In a scissor-type welding gun, a cylinder rod pushes this part upward and so turns the rocker that closes the electrodes.

Positions are from the centre of its bolt pattern, x forward and z up.

- It is held between two rocker plates whose inner faces are 40 mm apart. They have four M12 bolts on a pattern 72 (x) by 80 (z), and two 8 mm dowels at z = ±40.
- Rod pin: 20 mm diameter, across the part, at x = -166.6, z = -30.
- Rod eye on that pin: 24 mm thick, 20 mm radius, with a 28 mm wide shank leading down and to the rear. Measured against the part, which turns with the rocker, it leans 13 degrees from z with the electrodes closed and 17 degrees with them open.
- Thrust: 10.1 kN at every weld, 12.8 kN peak.
- Live parts to stay clear of: an arm whose heel is at x = 63, and a conductor whose top is at z = -73.
- Volume: 200 a year.

The thrust must reach the plates without bending the pin sideways, so the part fills the 40 mm between them and ends in a fork round the eye. It is milled from 7075-T6.

The fork slot is 24.2 mm wide and cut 60 mm up from below, where the eye's shank enters. It leaves 2 mm above the eye. The two fork walls are 7.9 mm each, so at peak the pin bears with 12,800 / (2 × 7.9 × 20) = 41 MPa.

Bending is greatest at the rear bolts, about 131 mm from the pin. There the section is 134 mm high less two 13 mm holes, and the stress is about 17 MPa. Toward the pin the moment falls, so the top slopes down and saves weight.

The front face stops at x = 54 and the underside at z = -68. That leaves air gaps of 9 and 5 mm to the live arm and conductor.

CAD program (CadQuery, mm):

```python
"""Lever, built lying down: x is forward, y is the brief's z, and z runs across the part.

The origin is the rocker's pivot, 126 in front of the bolt pattern's centre and 252 below it.
"""

import math
import cadquery as cq

LEAD = 0.5  # lead-in chamfer of seats and spigots
ARM_THICK = 40
ROCKER_TOP = 318
ROCKER_CHIN = 184
LEVER_ROOT, LEVER_BOLTS = (-126, 252), (72, 80)
LEVER_FRONT, LEVER_REAR = -72, -325
LEVER = [(LEVER_FRONT, ROCKER_CHIN), (LEVER_FRONT, ROCKER_TOP), (-170, ROCKER_TOP),
         (LEVER_REAR, 242), (LEVER_REAR, ROCKER_CHIN)]
LEVER_SLOT, LEVER_SLOT_END, LEVER_SLOT_DEEP = 24.2, -258, 60
TRUNNION = (-345, -5)
SLANT = 13
ROD_PIN_Z = 233
PIN_D = 20

ROD_PIN_AT = (TRUNNION[0] + ROD_PIN_Z * math.sin(math.radians(SLANT)), TRUNNION[1] + ROD_PIN_Z * math.cos(math.radians(SLANT)))


def lever_slot():
    """The fork for the rod eye, seen from below."""
    return (
        cq.Workplane("XZ", origin=(LEVER_REAR, ROCKER_CHIN, 0))
        .slot2D(2 * (LEVER_SLOT_END - LEVER_REAR), LEVER_SLOT)
        .extrude(-LEVER_SLOT_DEEP)
    )


lever = (
    cq.Workplane("XY")
    .polyline(LEVER).close()
    .extrude(ARM_THICK / 2, both=True)
    .edges("|Z and >X").fillet(5)
    .edges("|Z and <X").fillet(32)
    .cut(lever_slot())
)

# rod pin seat, lever bolts, lever dowels
lever = (
    lever.faces(">Z").workplane(origin=(0, 0, 0))
    .pushPoints([ROD_PIN_AT]).cskHole(PIN_D, PIN_D + 2 * LEAD, 90)
    .pushPoints([(LEVER_ROOT[0] + i * LEVER_BOLTS[0] / 2, LEVER_ROOT[1] + j * LEVER_BOLTS[1] / 2)
                 for j in (1, -1) for i in (-1, 1)])
    .hole(13)
    .pushPoints([(LEVER_ROOT[0], LEVER_ROOT[1] + j * LEVER_BOLTS[1] / 2) for j in (1, -1)])
    .hole(8)
)

result = lever
```
